Each of 24 bottle grippers hangs from a horizontal plate by a sliding stem. This nut sits on top and stops the stem from falling through. 720 a year.

- The stem has an M16 x 1.5 thread above a shoulder of 19.85 mm diameter. The shoulder is level with the plate's upper face when the gripper hangs.
- The plate's hole is 26 mm at the top. The nut lands on the plate each time the stem springs back.
- A light beam runs 25 mm above the plate, 16 mm to one side of the stem's axis. It must be broken once the stem has been pushed up by 10 mm.
- It is tightened to 10 N m, must not work loose, and moves with the arm, so it should be light.
- Beer splashes.

The beam sets the height: a nut 15 mm tall reaches it after exactly 10 mm of lift. Its top is still 34 mm across, so its edge passes the beam's line at 16 mm from the axis.

I turn it from 6061 bar and anodise it, for low weight and against the splashes. The foot is a round rim of 42 mm, which bears on the plate well outside the 26 mm hole. Above the first 5 mm, two flats of 36 mm take a spanner.

The nut is tightened against the stem's shoulder. After the 0.5 mm chamfer, 82 mm² of contact remains. At 10 N m the thread pulls with about 3.1 kN, or 38 MPa, which aluminium carries. An M4 set screw through one flat, 9.5 mm up, locks the thread.

The part in build123d (millimetres):

```python
"""Stem nut."""

from build123d import *

LEAD_IN = 0.5
NUT_H = 15
STEM_THREAD, NUT_FLATS, NUT_RIM, LOCK_Z = 16, 36, 5, 9.5  # the nut is tightened to 10 N m on 82 mm2 of shoulder, and locked by a set screw
BELOW = (Align.CENTER, Align.CENTER, Align.MAX)
X = Vector(1, 0, 0)
Y = Vector(0, 1, 0)


def outline(*corners):
    """A sketch through corners (x, y), or (x, y, radius) where they are round."""
    with BuildSketch() as sketch:
        Polygon(*[c[:2] for c in corners], align=None)
        for x, y, radius in (c for c in corners if len(c) > 2):
            fillet(sketch.vertices().sort_by_distance((x, y, 0))[0], radius)
    return sketch.sketch


def half_section(*corners):
    """The section of a turned piece through corners (diameter, z), or (diameter, z, chamfer)."""
    points = []
    for before, here, after in zip(corners[-1:] + corners[:-1], corners, corners[1:] + corners[:1]):
        p = Vector(here[0] / 2, here[1])
        points += [p + (Vector(q[0] / 2, q[1]) - p).normalized() * here[2] for q in (before, after)] if len(here) > 2 else [p]
    return Plane.XZ * outline(*[(p.X, p.Y) for p in points])


def face_at(origin, normal, x_dir=None):
    return Plane(origin, x_dir=x_dir or (Y if abs(Vector(normal).X) > 0.9 else X), z_dir=normal)


def holes(d, points=((0, 0),), on=Plane.XY, depth=None):
    """Through holes, or blind ones that go down from a plane."""
    with Locations(on), Locations(*points):
        Cylinder(d / 2, depth, align=BELOW, mode=Mode.SUBTRACT) if depth else Hole(d / 2)


def flats(across, low, high, count=2):
    """Spanner flats on a piece that is turned about z; the first one faces +x."""
    with Locations((0, 0, (low + high) / 2)), PolarLocations(across, count):
        Box(across, 2 * across, high - low, mode=Mode.SUBTRACT)


with BuildPart() as part:
    revolve(half_section((STEM_THREAD, 0, LEAD_IN), (42, 0, LEAD_IN), (42, NUT_H - 3), (34, NUT_H), (STEM_THREAD, NUT_H, LEAD_IN)))  # thread M16 x 1.5
    flats(NUT_FLATS, NUT_RIM, NUT_H)
    holes(4, on=face_at((NUT_FLATS / 2, 0, LOCK_Z), X), depth=NUT_FLATS / 2)

result = part.part
```
